Behind a spindle's thrust collar, a plate holds a bronze pad, 39.9 mm across, 2.5 mm thick and 29 mm in the bore, against 260 N and feeds its groove at 16.75 mm radius with air at 0.55 MPa. It is clamped between a bearing housing and a 51 mm spacer 7.5 mm ahead; on a 22.5 mm radius, anticlockwise from 3 o'clock seen from the front, lie M3 screws at 30, 75, 105, 135, 210, 260 and 330°, 2 mm dowels at 45 and 225°, the air supply at 90°, a through feed at 298° and a vent for the bush behind at 272°. The 28 mm journals pass through it, and it must shield 6 mm water plugs, 26.5 mm to each side, from slurry, clear M4 holes 26 mm out and 18 mm up, and stay within 26.2 mm below the axis; 1,500 a year.

The pad must stand square to the shaft, so both joint faces are lapped flat and parallel. The plate is milled from stainless 303, which stands the slurry; its flange isn't round, so turning alone wouldn't make it.

The pad's recess is 40 mm across and 2.55 mm deep: 0.05 mm is left for glue, so the pad can set flush. That leaves 4.95 mm behind it, enough for a 2.05 mm radial drilling with 1.1 mm of metal above. This drilling takes air from the supply to the pad's groove and is plugged at the rim. The 29 mm bore clears the journals by 0.5 mm a side. A notch 3 mm wide and deep in the rear face lets the bush's spent air reach the vent.

The flange is 4 mm thick and 68 mm wide and ends 26 mm below the axis. It covers both water plugs. Its shoulders slope up to the 51 mm disc and so leave the M4 holes free.

CAD program (build123d, mm):

```python
"""Rear thrust plate."""

import math
from build123d import *

G18 = 9.73  # 1/8 pipe thread, only a key in the table below; this plate has none
CORE = {2.5: 2.05, 3: 2.5, 4: 3.3, 5: 4.2, 6: 5, 10: 8.5, G18: 8.8}
UNDER = 26  # under the axis, so that wafer and film frame pass beneath; the blade reaches 27.78
SUPPLY = 90
FRONT_VENT = 272
FRONT_FEED = 298
DUCT_D = CORE[2.5]
NOSE_D = 51
REAR_PLATE_T = 7.5
SPLASH_W, SPLASH_T = 68, 4  # square flange round the lower half of the rear thrust plate
STACK_R = 22.5
STACK_HOLE = 3.2
STACK_ANGLES, COVER_ANGLES = (30, 75, 135, 210, 260), (105, 330)  # all seven pass through this plate; the last two also hold a cover on the spindle's nose
DOWEL_ANGLES = (45, 225)
DOWEL_HOLE = (2.02, 3)
REAR_DUCT_Z = 2.8
PLUG_THREAD = 3.2
EXHAUST_D = 3
PAD_D, PAD_BORE, PAD_T, GLUE_LINE = 40, 29, 2.5, 0.05
PAD_JET_R = 16.75
PAD_RECESS, PAD_DUCT_END = PAD_T + GLUE_LINE, PAD_JET_R - 0.5
UP, DOWN = (Align.CENTER, Align.CENTER, Align.MIN), (Align.CENTER, Align.CENTER, Align.MAX)


def polar(r, angle, z=0):
    return r * math.cos(math.radians(angle)), r * math.sin(math.radians(angle)), z


def radial(r, angle, z):
    """A place on a round face, looking outward."""
    return Plane(polar(r, angle, z), x_dir=(0, 0, 1), z_dir=polar(1, angle)).location


def sink(d, depth):
    Cylinder(d / 2, depth, align=DOWN, mode=Mode.SUBTRACT)


def drilled(d, depth):
    """A hole that ends in the point of a 118 degree drill."""
    sink(d, depth)
    with Locations((0, 0, -depth)):
        Cone(0, d / 2, 0.3 * d, align=DOWN, mode=Mode.SUBTRACT)


NOSE_SCREWS = [polar(STACK_R, a)[:2] for a in sorted(STACK_ANGLES + COVER_ANGLES)]
SPLASH_ANGLE = math.degrees(math.acos(NOSE_D / SPLASH_W))  # the flange's shoulders touch the ring here
DOWELS = [polar(STACK_R, a)[:2] for a in DOWEL_ANGLES]

with BuildPart() as plate:
    Cylinder(NOSE_D / 2, REAR_PLATE_T, align=UP)
    with BuildSketch():
        side = [(SPLASH_W / 2, -UNDER), (SPLASH_W / 2, 0), polar(NOSE_D / 2, SPLASH_ANGLE)[:2]]
        Polygon(*side, *[(-x, y) for x, y in side[::-1]], align=None)
    extrude(amount=SPLASH_T)
    Hole(PAD_BORE / 2)
    with Locations(NOSE_SCREWS):
        Hole(STACK_HOLE / 2)
    with Locations(DOWELS):
        Hole(DOWEL_HOLE[0] / 2)
    with Locations(polar(STACK_R, FRONT_FEED)):
        Hole(DUCT_D / 2)
    with Locations(polar(STACK_R, FRONT_VENT)):
        Hole(EXHAUST_D / 2)
    with Locations(Location(polar(STACK_R / 2, FRONT_VENT), FRONT_VENT)):  # vents the corner between journal and thrust pad
        Box(STACK_R, EXHAUST_D, EXHAUST_D, align=UP, mode=Mode.SUBTRACT)
    with Locations(polar(STACK_R, SUPPLY, REAR_DUCT_Z)):
        sink(DUCT_D, REAR_DUCT_Z)
    with Locations((0, 0, REAR_PLATE_T)):
        sink(PAD_D, PAD_RECESS)
        with Locations(polar(PAD_JET_R, SUPPLY)):
            sink(DUCT_D, REAR_PLATE_T - REAR_DUCT_Z)
    with Locations(radial(NOSE_D / 2, SUPPLY, REAR_DUCT_Z)):
        sink(2.5, PLUG_THREAD)
        drilled(DUCT_D, NOSE_D / 2 - PAD_DUCT_END)

result = plate.part
```
